This part joins two folding propeller blades to a drone's motor. 1,800 a year.

The motor's top is flat. At its centre a round head, 11 mm across, stands 1.5 mm high, and there are four M3 threads on a 20 mm circle. Each blade has an eye 19 mm across and turns on a steel bush, 6 mm across and 6.5 mm long, 22 mm from the motor's axis. A 2.5 mm plate lies on top of both bushes. An M4 x 14 screw goes down through the plate and each bush, and an M3 x 8 screw holds the plate at its middle.

At 5,000 rpm each blade pulls outward with about 800 N, shared between this part and the plate. Peak torque is 1.5 N m. The blades must run true to the motor's axis, outdoors, in dust.

Two blades pull in opposite directions with 800 N each, so the hub is a straight bar between their pivots, milled from aluminium 6061. The ends are 19 mm across, like the blades' eyes, and the middle widens to 30 mm for the motor's screws. Across a pivot hole the plain pull is at most 800 / (15 x 6) = 9 MPa.

The bar is 6 mm thick. Below the plate and the bush, 5 mm of the M4 screw is left for the thread, so it ends 1 mm short of the motor.

A recess of 11.1 mm, 1.7 mm deep, centres the hub on the motor's head. The four M3 heads sink into 3 mm counterbores, clear of the blades.

A 6.4 mm post rises 6.5 mm from the middle, level with the bushes, so the top plate lies flat when its centre screw is tightened.

CAD program (CadQuery, mm):

```python
"""Propeller hub."""

import math
import cadquery as cq

BELL_TOP = 38.5
SHAFT_HEAD = (11, 1.5)
PROP_PIVOT = 22
PROP_HUB_T = 6
PROP_PCD = 20
EYE_D = 19
EYE_T = 5
THRUST_T = 1
WAVE_GAP = 0.5
BLADE_Z = BELL_TOP + PROP_HUB_T + WAVE_GAP + EYE_T / 2
PROP_CAP_Z = BLADE_Z + EYE_T / 2 + THRUST_T
PITCH = {2.5: 0.45, 3: 0.5, 4: 0.7, 5: 0.8}
HUB_R = 15


def polar(r, angle, about=(0, 0)):
    return about[0] + r * math.cos(math.radians(angle)), about[1] + r * math.sin(math.radians(angle))


def circle_of(pcd):
    return [polar(pcd / 2, 45 + 90 * i) for i in range(4)]


def level(z):
    return cq.Workplane("XY", origin=(0, 0, z))


height = PROP_CAP_Z - BELL_TOP
eye_r = EYE_D / 2
right, left = (PROP_PIVOT, 0), (-PROP_PIVOT, 0)
# bearing of the points where the straight sides touch the circles
touch = math.degrees(math.acos((HUB_R - eye_r) / PROP_PIVOT))

hub = (
    level(0)
    .moveTo(*polar(eye_r, -touch, right))
    .threePointArc((PROP_PIVOT + eye_r, 0), polar(eye_r, touch, right))
    .lineTo(*polar(HUB_R, touch))
    .threePointArc((0, HUB_R), polar(HUB_R, 180 - touch))
    .lineTo(*polar(eye_r, 180 - touch, left))
    .threePointArc((-PROP_PIVOT - eye_r, 0), polar(eye_r, 180 + touch, left))
    .lineTo(*polar(HUB_R, 180 + touch))
    .threePointArc((0, -HUB_R), polar(HUB_R, -touch))
    .close()
    .extrude(PROP_HUB_T)
    .union(level(0).circle(3.2).extrude(height))
)

# Blind thread, drilled four pitches deeper.
hub = (
    hub.copyWorkplane(level(height))
    .pushPoints([(0, 0)])
    .cboreHole(3 - PITCH[3], 3, 6.5, 6.5 + 4 * PITCH[3])
)

# pilot on the shaft's head
hub = hub.cut(level(0).circle((SHAFT_HEAD[0] + 0.1) / 2).extrude(SHAFT_HEAD[1] + 0.2))

hub = (
    hub.copyWorkplane(level(PROP_HUB_T))
    .pushPoints([left, right])
    .hole(4, PROP_HUB_T)
    .copyWorkplane(level(PROP_HUB_T))
    .pushPoints(circle_of(PROP_PCD))
    .cboreHole(3.2, 6, PROP_HUB_T / 2, PROP_HUB_T)
)

result = hub
```
